In an oil-filled solenoid, this magnetic plunger slides in a 24 mm steel tube and pushes a valve spool through a pin, against 132 N at the hardest point. Distances run from the pole's flat face: a collar of 24.2 mm bore stands 2.5 mm high round it, and the 10 mm head of a hand-override pin waits at 42 mm. A loose 14 mm shim, 0.5 mm thick, rides on the push pin against the plunger's end. The plunger needs 3.3 mm of travel before the shim meets the pole and 4 mm of free room before the override head; its 6.03 mm push pin must be held firmly, with its inner end 15.8 mm from the pole's face when the plunger is at rest. Mineral oil at -20 to 70 °C surrounds it at up to 210 bar, and the yearly need is 20,000.

The room fixes the length: 42 - 4 - 3.3 - 0.5 = 34.2 mm. After 1.3 mm of travel the armature enters the pole's collar. It is turned from free-cutting steel, which is magnetic and drills easily; nothing is welded to it, so the lead in it does no harm.

- **Bearing layer:** the steel is ground to 23.84 mm and plated with 0.06 mm of non-magnetic nickel, which leaves 0.04 mm of play. The iron can never come closer than 0.06 mm to the tube, and this limits the sideways pull and its friction.
- **Oil holes:** the 0.02 mm gap all round would throttle the oil. Two 3.5 mm holes, 9 mm off the axis, let it through and clear the 14 mm shim.
- **Pin seat:** 6 mm across and 12 mm deep, a press fit for the pin. Its flat floor sets how far the pin stands out, and a 3.5 mm hole behind it vents the seat during pressing. The seat must be plugged while the armature is plated: 0.06 mm of nickel inside would narrow it to 5.88 mm and raise the pin's interference from 0.03 to 0.15 mm, too much to press.

The part in FreeCAD (millimetres):

```python
"""Armature, as ground for plating.

z = 0 is its end toward the pole, 3.8 mm from the pole's flat face at rest; z runs toward the override pin.
Sizes ending in _AT run from the valve body's end face, 28 mm before the pole's flat face.
"""

import FreeCAD as App
import Part
from FreeCAD import Vector

STROKE = 3
TUBE_BORE = 24
EDGE = 0.5
POLE_AT = 28
SEAM_AT = 78
END_IN = 6
SHIM_T = 0.5
PIN_D = 6
PIN_IN = 12
HEAD_L = 2
FREE_TRAVEL = 4
NICKEL, ARM_PLAY = 0.06, 0.04  # the non-magnetic bearing layer keeps the armature's iron near the middle of the bore
ARM_D, OIL_D, OIL_R = TUBE_BORE - ARM_PLAY - 2 * NICKEL, 3.5, 9
PIN_PLAY = 0.3
PULL = STROKE + PIN_PLAY
ARM_AT = POLE_AT + SHIM_T + PULL
ARM_L = SEAM_AT - END_IN - HEAD_L - FREE_TRAVEL - ARM_AT


def rod(d, z0, z1, x=0):
    """A cylinder along z, centred at x."""
    return Part.makeCylinder(d / 2, z1 - z0, Vector(x, 0, z0))


part = rod(ARM_D, 0, ARM_L)
rims = [e for e in part.Edges if isinstance(e.Curve, Part.Circle)]
part = part.makeChamfer(EDGE, rims)
part = part.cut(rod(PIN_D, 0, PIN_IN))
for x in (-OIL_R, 0, OIL_R):
    part = part.cut(rod(OIL_D, -1, ARM_L + 1, x))  # the middle one vents the pin's seat

result = part
Part.show(result)
```
